A robot's torso stands on two leg posts. On each post, a folded upright of 3 mm aluminium ends in a flat foot, and I need a piece that holds this foot down firmly.

Take the post's axis as datum, x away from the robot's middle. The upright's web stands at x −35 to −32, and its inside bend runs out at x −29. The foot reaches x 21 and covers more than y ±43. Below it are two M8 threads at x 0, y ±31, and a 22 mm cable passage on the axis that must stay open. Body covers limit you to x 30.

When someone pushes the torso sideways, the web pulls up with 230 N. Indoors; 10 a year.

The pull acts at the web, more than 30 mm from the screws. Under screw heads alone, the 3 mm foot would flex over most of that distance. So the clamp is a plate that presses the foot down almost to its bend: it starts at x −28, 1 mm clear of the radius, and ends at x 20.

It is laser-cut from 8 mm S235 and powder coated; a flat outline needs no other step. The length of 86 takes both 9 mm screw holes at y ±31 and the 22 mm cable hole between them.

On the screw line these holes leave 46 mm of width. The pull of 230 N at the web's middle, 33.5 mm from that line, gives 7.7 Nm there, and 7.7 Nm over 491 mm³ is 16 MPa, so the plate stays stiff. The outline is symmetrical about x, so the same piece, turned round, fits the other post.

CAD program (build123d, mm):

```python
"""Waist clamp. Holds an upright's foot down right up to its bend; about the post."""

from build123d import *

FAR = 2000                          # past the end of any piece
CLEAR = {2.2: 2.5, 2.5: 2.9, 2.9: 3.4, 3: 3.4, 3.5: 4, 4: 4.5, 5: 5.5, 6: 6.6, 8: 9}   # clearance holes
POST = 40
POST_X = 130
FLANGE_T = 8
CAP_L = 86
CAP_BOLTS = [(0, -31), (0, 31)]
CABLE_BORE = 22
UPRIGHT_T = 3
UPRIGHT_X = 95
WAY = {"x": (1, 0, 0), "y": (0, 1, 0), "z": (0, 0, 1)}
MIDDLE = [(0, 0)]
CUT = Mode.SUBTRACT
ALL = (-FAR, FAR)


def across(axis, place):
    """The plane square to an axis; a sketch on it uses the other two coordinates, in the order x, y, z."""
    return {"x": Plane.YZ.offset(place), "y": Plane.XZ.offset(-place), "z": Plane.XY.offset(place)}[axis]


def prism(axis, span, sketch, mode=Mode.ADD):
    extrude(across(axis, span[0]) * sketch, amount=span[1] - span[0], dir=WAY[axis], mode=mode)


def circles(d, at=MIDDLE):
    with BuildSketch() as sketch:
        with Locations(*at):
            Circle(d / 2)
    return sketch.sketch


def rectangles(size, at=MIDDLE, r=0):
    with BuildSketch() as sketch:
        with Locations(*at):
            RectangleRounded(*size, r) if r else Rectangle(*size)
    return sketch.sketch


def rods(axis, span, d, at=MIDDLE, mode=Mode.ADD):
    prism(axis, span, circles(d, at), mode)


def bores(axis, span, d, at=MIDDLE):
    rods(axis, span, d, at, CUT)


def pads(axis, span, size, at=MIDDLE, r=0, mode=Mode.ADD):
    prism(axis, span, rectangles(size, at, r), mode)


inner = UPRIGHT_X + 2 * UPRIGHT_T + 1 - POST_X
with BuildPart() as clamp:
    pads("z", (0, FLANGE_T), (POST / 2 - inner, CAP_L), [((POST / 2 + inner) / 2, 0)], 4)
    bores("z", ALL, CABLE_BORE)
    bores("z", ALL, CLEAR[8], CAP_BOLTS)

result = clamp.part
```
